A tall cabinet needs diagonal bracing across its back. Each brace joins two horizontal cross members with one M8 bolt at each end. From the first bolt, the second is 780 mm to the side and 1,205.4 mm up or down.

The worst case is someone pushing the cabinet's top sideways with 500 N, which puts 920 N of tension in one brace. Its opposite number takes over when the push is reversed, so a brace needn't resist compression.

The brace lies flat on the cross members' rear faces. Cover flanges pass 14 mm behind those faces, and the bolt heads, 8.1 mm high, must fit in that space too. It is indoors and hidden. Four go into each cabinet, 800 a year.

Since it only pulls, a flat strip is sufficient. I cut it from 3 mm S235 by laser, with round ends and no bends, and powder coat it.

The holes are √(780² + 1,205.4²) = 1,435.8 mm apart and 9 mm wide for M8. The strip is 26 mm wide. Beside a hole, (26 − 9) × 3 = 51 mm² remains, so 920 N gives 18 MPa.

In compression the strip would buckle at about 60 N, which the brief allows because the opposite brace then pulls. Strip and bolt head together stand 11.1 mm off the cross member, about 3 mm clear of the cover flanges. The part is symmetrical, so it can't be fitted the wrong way round.

The part in CadQuery (millimetres):

```python
"""Tie."""

import math
import cadquery as cq

COVER = 1.2
CLEAR = {3: 3.4, 4: 4.5, 5: 5.5, 6: 6.6, 8: 9, 10: 11, 12: 13.5}
HEIGHT = 2540
COLUMN_H = HEIGHT - COVER
BEAM = (80, 30)
BEAM_Z = (48, COLUMN_H - BEAM[0] / 2)
TIE, TIE_X, TIE_RISE = (26, 3), (40, 820), 20
TIE_RUN = (TIE_X[1] - TIE_X[0], (BEAM_Z[1] - BEAM_Z[0]) / 2 - TIE_RISE)

length = math.hypot(*TIE_RUN)
tie = (
    cq.Workplane("XY")
    .slot2D(length + TIE[0], TIE[0])
    .pushPoints([(-length / 2, 0), (length / 2, 0)])
    .circle(CLEAR[8] / 2)
    .extrude(TIE[1])
)

result = tie
```
